Design the rotating member that collects the torque of three fast planets and hands it to a sun gear. It spins at up to 825 rpm inside a small joint reducer, in grease.

From its lower face: the planets hang below on three pins at 15.75 mm radius, evenly spaced. Each pin has a 3.52 mm tenon, 2.9 long, with a shoulder that seats on the lower face. At peak a pin is pushed sideways by 131 N, 2 mm below that face. The sun gear comes in from above; its lower 3 mm has 26 teeth of module 0.5, topped to 13.03 mm, and a step above them. Torque there is 6.2 N m.

A fixed-height plate lies 3.4 mm up, and a skirt of 41.5 mm bore surrounds the space. Low inertia helps. Yearly need: 500.

The space suits a plain disc: 40 mm across clears the skirt by 0.75 mm, and 3 mm thick leaves 0.4 under the plate. It is turned from toughened 42CrMo4 bar, which holds press fits well and needs no later hardening that could move the holes.

The three pin holes are reamed to 3.5 mm, so the tenons are 0.02 mm tight over almost the whole thickness. There is 2.5 mm of steel outside them.

For the sun I broach a matching 26-tooth opening, 12.3 mm inside and 13 outside. The force at its teeth is 6,190 / 6.3 = 980 N over 26 × 0.35 × 2.7 = 25 mm², chamfers taken off, or about 40 MPa, so no key or weld is needed. The sun's step rests on the upper face.

Three 9 mm holes between the pins take off about 4.5 g and still leave 2 mm round the opening.

The model, in CadQuery:

```python
"""First carrier."""

import math
import cadquery as cq

MODULE = 0.5
PRESSURE_ANGLE = 20
SUN_TEETH = 26
PLANET_TEETH = 37
PLANETS = 3
BACKLASH = 0.025  # off each of the sun's teeth, and so off the spaces that take them
ORBIT = MODULE * (SUN_TEETH + PLANET_TEETH) / 2
EDGE = 0.3  # lead-in and broken edge
SMALL_EDGE = 0.2
FINE_EDGE = 0.1
TENON_D = 3.5
CARRIER_D, CARRIER_T = 40, 3
LIGHTENING_D, LIGHTENING_CIRCLE = 9, 26
SPLINE_D, SPLINE_BORE = 13, 12.3  # the opening for the sun's topped teeth


def polar(radius, angle):
    return (radius * math.cos(math.radians(angle)), radius * math.sin(math.radians(angle)))


def involute_outline(teeth, thicker, tip_d, root_d):
    """Involute spur teeth with round roots, one tooth centred on +x. thicker is added to each tooth at the pitch circle."""
    pitch = MODULE * teeth / 2
    base = pitch * math.cos(math.radians(PRESSURE_ANGLE))
    tip, root = tip_d / 2, root_d / 2
    foot = max(base, pitch - MODULE, root)

    def involute(radius):
        angle = math.acos(min(base / radius, 1))
        return math.tan(angle) - angle

    def half_angle(radius):
        return math.degrees((math.pi * MODULE / 2 + thicker) / (2 * pitch) + involute(pitch) - involute(radius))

    middle = 0.6 * foot + 0.4 * tip  # one arc follows the involute within 0.006
    step = 360 / teeth
    outline = cq.Workplane("XY").moveTo(*polar(foot, -half_angle(foot)))
    for k in range(teeth):
        a = k * step
        outline = (
            outline
            .threePointArc(polar(middle, a - half_angle(middle)), polar(tip, a - half_angle(tip)))
            .threePointArc(polar(tip, a), polar(tip, a + half_angle(tip)))
            .threePointArc(polar(middle, a + half_angle(middle)), polar(foot, a + half_angle(foot)))
            .threePointArc(polar(root, a + step / 2), polar(foot, a + step - half_angle(foot)))
        )
    return outline.close()


def spline_outline():
    """The carrier's opening for the sun's topped teeth."""
    return involute_outline(SUN_TEETH, -BACKLASH, SPLINE_D, SPLINE_BORE)


carrier = (
    cq.Workplane("XZ")
    .polyline([
        (SPLINE_BORE / 2, 0),
        (CARRIER_D / 2 - SMALL_EDGE, 0),
        (CARRIER_D / 2, SMALL_EDGE),
        (CARRIER_D / 2, CARRIER_T - SMALL_EDGE),
        (CARRIER_D / 2 - SMALL_EDGE, CARRIER_T),
        (SPLINE_BORE / 2 + EDGE, CARRIER_T),
        (SPLINE_BORE / 2, CARRIER_T - EDGE),
    ])
    .close()
    .revolve(360, (0, 0), (0, 1))
)

tenon_holes = cq.Workplane("XY").polarArray(ORBIT, 0, 360, PLANETS).circle(TENON_D / 2).extrude(CARRIER_T)
carrier = carrier.cut(tenon_holes)
carrier = carrier.faces("<Z").edges(cq.selectors.RadiusNthSelector(0)).chamfer(FINE_EDGE)

lightening_holes = (
    cq.Workplane("XY")
    .polarArray(LIGHTENING_CIRCLE / 2, 180 / PLANETS, 360, PLANETS)
    .circle(LIGHTENING_D / 2)
    .extrude(CARRIER_T)
)
carrier = carrier.cut(lightening_holes)
carrier = carrier.cut(spline_outline().extrude(CARRIER_T))

result = carrier
```
